Needed: the hinge pin of a hydraulic arm that rises and falls through 47.5° on a tractor attachment, 120 a year.

- It rests in two fixed collars, 30.2 mm bore and 10 mm long, whose outer faces are 193.4 mm apart.
- Between them turn two greased bronze bushes, 30 mm H7 bore and 30 mm long, with their middles 115.4 mm apart, centred.
- Worst load: 36 kN on one bush and 29 kN on the other, in roughly opposite directions.
- The pin itself must not turn. At one end a fixed block, 4.8 mm high, stands on the collar's face 15.8 mm from the axis.
- A 1 mm shim lies outside the other collar.
- It must come out with hand tools after years of mud and rain.

With 36 kN on one bush, the nearer collar carries about 25 kN, 34 mm from the bush's middle. That is 0.85 kNm, or 320 MPa in a 29.95 mm pin. Plain S355 would be too near its yield, and grit in the bushes asks for a hard surface. So I turn it from 42CrMo4, harden and grind the journal, and zinc plate it. Within four hours of plating it is baked, below its tempering temperature, to drive out the hydrogen that could crack the hard steel under load.

The head is 39 mm across and 5 mm thick, with two flats 31 mm apart. One flat stands 0.3 mm from the fixed block, so the pin cannot turn and the wear stays in the bushes. A small round groove under the head lets the grinding wheel run out.

At the other end a 28.6 mm groove takes a standard circlip outside the shim, with 0.2 mm to spare. The tip is chamfered to start it through collars and bushes.

CAD program (build123d, mm):

```python
"""Lift pin."""

from build123d import *

T13 = 12.7
CHEEK_X = 74
COLLAR_L = 10
LIFT_PIN = 30
PIN_PLAY = 0.05
PIN_RELIEF = 0.5
CIRCLIP = {20: (19, 1.2, 4, 2.6), 25: (23.9, 1.2, 4.4, 3), 30: (28.6, 1.5, 5, 3.5), 40: (37.5, 1.75, 6, 4.4)}  # DIN 471: groove, thickness, lug, back
SHIM_T = 1  # each shim is picked from 0.2 to 2 to suit its weldment
PIN_HEAD, PIN_TIP, PIN_FLATS = 5, 3, 1  # across its two flats a head is 1 wider than its pin


def outline(corners, lobes=(), blend=0):
    """A sketch through corners (x, y) or (x, y, radius), with round lobes (x, y, radius) blended in."""
    with BuildSketch() as sketch:
        turn = sum(a[0] * b[1] - a[1] * b[0] for a, b in zip(corners, [*corners[1:], corners[0]]))
        Polygon(*[tuple(c[:2]) for c in (corners if turn > 0 else corners[::-1])], align=None)
        for x, y, *radius in corners:
            if radius:
                fillet(sketch.vertices().sort_by_distance((x, y, 0))[0], radius[0])
        plain = [Vector(v) for v in sketch.vertices()]
        for x, y, radius in lobes:
            with Locations((x, y)):
                Circle(radius)
        if blend:
            crossings = [v for v in sketch.vertices() if all((Vector(v) - p).length > 0.01 for p in plain)]
            fillet([v for v in crossings if sum(e.geom_type == GeomType.LINE and e.distance_to(v) < 0.001 for e in sketch.edges()) == 1], blend)
    return sketch.sketch


def pin_end(d, grip):
    """A pin's journal from its shoulder on: room for grip and shim, the circlip's groove, and a lead-in."""
    groove, thick = CIRCLIP[d][:2]
    a = grip + SHIM_T + 0.2
    b, d = a + thick + 0.1, d - PIN_PLAY
    return [(d, 0), (d, a), (groove, a), (groove, b), (d, b), (d, b + PIN_TIP - 1), (d - 2, b + PIN_TIP), (0, b + PIN_TIP)]


LIFT_GRIP = 2 * (CHEEK_X + T13 + COLLAR_L)
d = LIFT_PIN
end = pin_end(LIFT_PIN, LIFT_GRIP)

with BuildPart() as pin:
    with BuildSketch(Plane.XZ):
        add(outline([(size / 2, z) for size, z in [(0, -PIN_HEAD), (d + 7, -PIN_HEAD), (d + 9, 1 - PIN_HEAD), (d + 9, 0), *end]]))
        with Locations((end[0][0] / 2, PIN_RELIEF)):
            Circle(PIN_RELIEF, mode=Mode.SUBTRACT)
    revolve(axis=Axis.Z)
    with GridLocations(d + PIN_FLATS + 10, 0, 2, 1):
        Box(10, 2 * d, 2 * PIN_HEAD, mode=Mode.SUBTRACT)

result = pin.part
```
